Each of 1,500 motors a year needs a plate on its side that shows its ratings for life, in coolant splash and on a body that warms to about 85 °C. The body is a cylinder 101 mm across; two 2 mm grooved pins with round heads go into it 22 mm behind its front end, 40 degrees above and below the plate's middle. A terminal box begins 44 mm behind that end, and M8 mounting screws pass 45 degrees above and below the middle, in 9 mm holes on a 115 mm circle round the body's axis. Their heads reach 5 mm behind that end.

The text wants as much area as the neighbours allow. Between the body's front end and the box there are 44 mm, so a 40 mm plate centred on the pins leaves 2 mm at each edge. Round the body it covers 87 degrees, about 77 mm, and stops 1.5 degrees short of the mounting screws' line, where their heads come closest to the body. That is too tight for square front corners: a 13 mm head would clear them by 0.15 mm, and a screw can sit 0.5 mm off centre in its hole. Both corners are therefore cut back by 2 mm round the body, which leaves 0.9 mm, or 0.4 mm beside a screw that far off centre. The cuts are 15 mm long because the heads come in from behind: they pass the plate freely over their last 12 mm, while the thread draws them in.

I cut it by laser from 0.5 mm soft aluminium, paint it, engrave it and roll it to the body's radius. Sheet this thin and soft takes the curve and lies flat under two pins, without glue that heat and coolant could loosen. The holes are 2.2 mm, so the pins still enter if their spacing is slightly out. From hole to plate end 2 mm of metal remains.

Paint alone would leave the plate blank. I engrave the ratings through it while the sheet is flat, 0.1 mm into the metal and in letters 3 mm high, and fill them with black epoxy enamel, which cures before the plate is rolled. Rolling stretches the outer face by only 0.5%, which the enamel follows. The text gives 3 phases AC, 2.7 A, from a drive with a 300 V DC bus, 1 N m at standstill, 285 W at 3000 rpm, class F and IP65, with the maker's name and the serial number.

The part in build123d (millimetres):

```python
"""Rating plate. Its ratings, engraved and filled while the sheet is flat, aren't drawn.

The origin lies on the body's axis, level with the pins, 22 mm behind the body's front end.
z points to the rear, and x through the plate's middle.
"""

from build123d import *

BODY_D = 101
BODY_R = BODY_D / 2
PLATE_W = 40
PLATE_T = 0.5
PLATE_ANGLE = 90
PLATE_ARC = 87
PLATE_PIN_ANGLES = (50, 130)
PLATE_HOLE = 2.2
PLATE_NOTCH = (15, 2)  # along the body and round it: the front corners make room for the mounting screws' heads


def axial(z, angle=0, r=0):
    """A place whose z runs along the shaft."""
    return Rot(0, 0, angle) * Pos(r, 0, z)


def radial(z, angle, r):
    """A place whose z points away from the shaft."""
    return axial(z, angle, r) * Rot(0, 90, 0)


def section(points):
    """Half section of a turned piece, from (radius, z) corners."""
    with BuildSketch(Plane.XZ) as half:
        with BuildLine():
            Polyline(*points, close=True)
        make_face()
    return half.sketch


def band(inner_r, outer_r, z0, z1):
    return section([(inner_r, z0), (outer_r, z0), (outer_r, z1), (inner_r, z1)])


with BuildPart() as plate:
    revolve(Rot(0, 0, -PLATE_ARC / 2) * band(BODY_R, BODY_R + PLATE_T, -PLATE_W / 2, PLATE_W / 2), Axis.Z, PLATE_ARC)
    with Locations([radial(0, a - PLATE_ANGLE, BODY_R) for a in PLATE_PIN_ANGLES]):
        Cylinder(PLATE_HOLE / 2, 4 * PLATE_T, mode=Mode.SUBTRACT)
    with Locations([radial(-PLATE_W / 2, side * PLATE_ARC / 2, BODY_R) for side in (1, -1)]):
        Box(2 * PLATE_NOTCH[0], 2 * PLATE_NOTCH[1], 4 * PLATE_T, mode=Mode.SUBTRACT)  # centred on the corner

result = plate.part
```
